A welded tube frame stands on our nursery robot and doubles as its lifting handle. On the left rear it rests on an upright post; you design the foot under that post. Take the deck's top, straight below the post's axis, as zero.

- Post: 14 mm round, M6 thread in its end, foot 54 mm up.
- Side plate under the 2 mm deck: M5 threads 2 mm outboard, 33 and 50 mm ahead.
- Cover plate, 6 mm thick, on your front face 70 mm ahead: two M4 screws, 15 mm inboard and 7 mm outboard, 6 mm up.
- Wheel cover: begins 21 mm outboard.

The welded frame can be out by 2 mm in any horizontal direction, and your piece must take that up. Lifting the loaded robot can pull the post up with 290 N. Outdoor use; 60 a year.

The post stands behind its fixing screws, so the piece is an L: a slab 15 mm high over the threads and a column 54 mm high under the post. It is milled from an aluminium block and powder coated; 60 a year would not pay for a casting pattern.

The two slab holes are 9 mm for M5 screws, which gives the 2 mm of float each way. Thick washers bridge them, and the screws are tightened once the frame is in place.

The post's screw comes from below, through a 12 mm counterbore 42 mm deep that leaves 12 mm of metal under the post. The post must therefore go on before the tower is fitted.

At the rear slab hole the pull bends a section 29 wide and 15 high: 290 × 33 / 1087 = 9 N/mm². A 9 mm radius eases the inner corner. The piece is 38 mm wide and, set square, stays at least 4 mm clear of the wheel cover. The wide holes also let it turn: with the post 2 mm inboard and the front hole 2 mm outboard, it turns by 4 mm in 50. Its front corner, 20 mm ahead of that hole, then goes out another 20 × 4 / 50 = 1.6 mm, and at least 2.4 mm stays clear.

The part in build123d (millimetres):

```python
"""Left strut tower, drawn where it stands on the robot: x runs outboard, y to the rear and z up from the floor. The brief's zero lies at (160, -56, 180)."""

import math
from build123d import *

SIDE_IN, SIDE_T = 158, 8
STEP_Y = -122
DECK_Z = 178
DECK_T = 2
POST_X, POST_TOP, POST_T = (137, 175), 195, 6
TOWER_FLOAT = 2  # each way, so that the towers settle under the welded frame's struts
TOWER_FRONT = STEP_Y - DECK_T - TOWER_FLOAT
STRUT_X = 160
STRUT_Y = -56
STRUT_FOOT = 302
TOWER_TOP = 234
PITCH = {3: 0.5, 4: 0.7, 5: 0.8, 6: 1, 8: 1.25}
CLEAR = {3: 3.4, 4: 4.5, 5: 5.5, 6: 6.6, 8: 9}
UP = (0, 0, 1)
DOWN = (0, 0, -1)
FRONT = (0, -1, 0)
SIDES = (1, -1)
UNDER = (Align.CENTER, Align.CENTER, Align.MAX)


def at(point, way):
    """A seat for a screw or fitting: z points out of the work."""
    return Location(Plane(point, z_dir=way))


def both(spots, way):
    """Seats at the given points and at their mirror images, left first."""
    return [at((side * x, y, z), way) for side in SIDES for x, y, z in spots]


SIDE_MID = SIDE_IN + SIDE_T / 2
TOWER_SCREWS = both([(SIDE_MID, y, POST_TOP) for y in (-106, -89)], UP)
POST_SCREWS = both([(x, TOWER_FRONT - POST_T, 186) for x in (145, 167)], FRONT)
POST_ENDS = both([(STRUT_X, STRUT_Y, STRUT_FOOT)], UP) + both([(STRUT_X, STRUT_Y, TOWER_TOP - 12)], DOWN)


def outline(corners, mode=Mode.ADD):
    """Draws a closed outline in the open sketch. A corner is (x, y) or (x, y, radius)."""
    spots, runs = [Vector(*c[:2]) for c in corners], []
    for k, here in enumerate(spots):
        if len(corners[k]) < 3 or not corners[k][2]:
            runs.append([here])
            continue
        a, b, radius = (spots[k - 1] - here).normalized(), (spots[(k + 1) % len(spots)] - here).normalized(), corners[k][2]
        half = math.radians(a.get_angle(b)) / 2
        leg, crest = radius / math.tan(half), radius / math.sin(half) - radius
        runs.append([here + a * leg, here + (a + b).normalized() * crest, here + b * leg])
    edges = []
    for run, after in zip(runs, runs[1:] + runs[:1]):
        if len(run) == 3:
            edges.append(Edge.make_three_point_arc(*run))
        if (after[0] - run[-1]).length > 1e-6:
            edges.append(Edge.make_line(run[-1], after[0]))
    face = Face(Wire(edges))
    add(face if face.normal_at().Z > 0 else -face, mode=mode)


def boss(places, diameter, start, end, mode=Mode.ADD):
    """A cylinder under each seat, between two depths."""
    with Locations(*[place * Pos(0, 0, -start) for place in places]):
        Cylinder(diameter / 2, end - start, align=UNDER, mode=mode)


def drill(places, diameter, start, end):
    boss(places, diameter, start, end, Mode.SUBTRACT)


def tap(places, size, start, length):
    """A blind metric thread, with its core hole three pitches deeper."""
    drill(places, size, start, start + length)
    drill(places, round(size - PITCH[size], 1), start, start + length + 3 * PITCH[size])


side = 1

base, front, rear = DECK_Z + DECK_T, TOWER_FRONT, STRUT_Y + 14
with BuildPart() as part:
    with BuildSketch(Plane.YZ.offset(POST_X[0])):
        outline([(rear, base), (rear, TOWER_TOP, 2), (STRUT_Y - 14, TOWER_TOP, 2), (STRUT_Y - 14, POST_TOP, 9), (front, POST_TOP), (front, base)])
    extrude(amount=POST_X[1] - POST_X[0])
    drill(TOWER_SCREWS[:2], 5 + 2 * TOWER_FLOAT, 0, POST_TOP - base)
    tap(POST_SCREWS[:2], 4, POST_T, 12)
    drill(POST_ENDS[2:3], CLEAR[6], 0, 12)
    drill(POST_ENDS[2:3], 12, base - TOWER_TOP + 12, 0)
    if side < 0:
        mirror(about=Plane.YZ, mode=Mode.REPLACE)

result = part.part
```
